A transformer's core is insulated from the steel clamps that hold it. It must be earthed to them at one point only, since a second would close a loop for stray current.

Sizes are from the core's middle plane (x) and from the clamp's top face (z).

- Core: a stack of 0.27 mm steel sheets, pressed together. The connection is made between two sheets at x = 95 mm. Their top edges are at z = -23.5, and they are 80 mm high.
- Clamp: its top flange ends at x = 165.5 and has an 11 mm hole for an M10 bolt at x = 140, in line with the connection. The washer is 20 mm across. The clamp is painted.
- Room: 35 mm to one side of that line, where a wooden arm begins.
- Current: only the core's small charging current.
- Surroundings: hot transformer oil, for life.
- Quantity: 300 a year.

One end has to go between core sheets, so the strap must be thin: 0.46 mm copper parts them by less than two sheet thicknesses. It is tucked 40 mm deep and is 25 mm wide, so the pressed sheets grip 1000 mm² on each face. The current is small, and 25 x 0.46 = 11.5 mm² is ample.

From the sheets it rises 23.5 mm to the clamp's top face, turns once through 90° with a 1 mm inside radius, and lies flat on the flange. The 11 mm hole for the M10 bolt is 45 mm from the upright leg and 15 mm from the end. The 25 mm width carries the whole 20 mm washer, and leaves 7 mm of copper on each side of the hole. Paint under the strap could leave the core unearthed, so a 30 mm square of the flange round the hole must be masked when the clamp is painted, and the copper then lies on bare steel.

The blank is cut by laser from sheet, bent and tinned. For 300 a year no press tool is needed.

The model, in OpenSCAD:

```openscad
// Earth strap. x = 0 is the core's middle plane, and the strap lies on its -x side;
// z = 0 is the clamp's mid-height, 63.5 mm below its top face.

$fn = 96;

CLEAR_M10 = 11;
STEP_W = 80;  // height of the core sheets that grip the strap
CLAMP_H = 127;
FLANGE_X = 140;  // line of the holes in the clamps' flanges
STRAP_T = 0.46;
STRAP_W = 25;
STRAP_BEND = 1;
STRAP_TUCK = 40;
STRAP_X = 95;
STRAP_OVER = 15;
STRAP_WAY = [
    [-STRAP_X, STEP_W / 2 - STRAP_TUCK],
    [-STRAP_X, CLAMP_H / 2 + STRAP_T],
    [-FLANGE_X - STRAP_OVER, CLAMP_H / 2 + STRAP_T]
];
eps = 0.1;

// Points of an arc about centre c, from angle a to angle b.
function arc(c, r, a, b, n = $fn / 4) =
    [for (i = [0 : n]) let (t = a + (b - a) * i / n) c + r * [cos(t), sin(t)]];

// The edge view of a strip that runs up, then bends towards -x; the points follow its outer face.
module bent_strip(points, thick, radius) {
    centre = points[1] - (radius + thick) * [1, 1];
    polygon(concat(
        [points[0]],
        arc(centre, radius + thick, 0, 90),
        [points[2], points[2] - [0, thick]],
        arc(centre, radius, 90, 0),
        [points[0] - [thick, 0]]
    ));
}

module strap() {
    difference() {
        rotate([90, 0, 0])
            linear_extrude(STRAP_W, center = true)
                bent_strip(STRAP_WAY, STRAP_T, STRAP_BEND);
        translate([-FLANGE_X, 0, CLAMP_H / 2 - eps])
            cylinder(d = CLEAR_M10, h = STRAP_T + 2 * eps);
    }
}

strap();
```
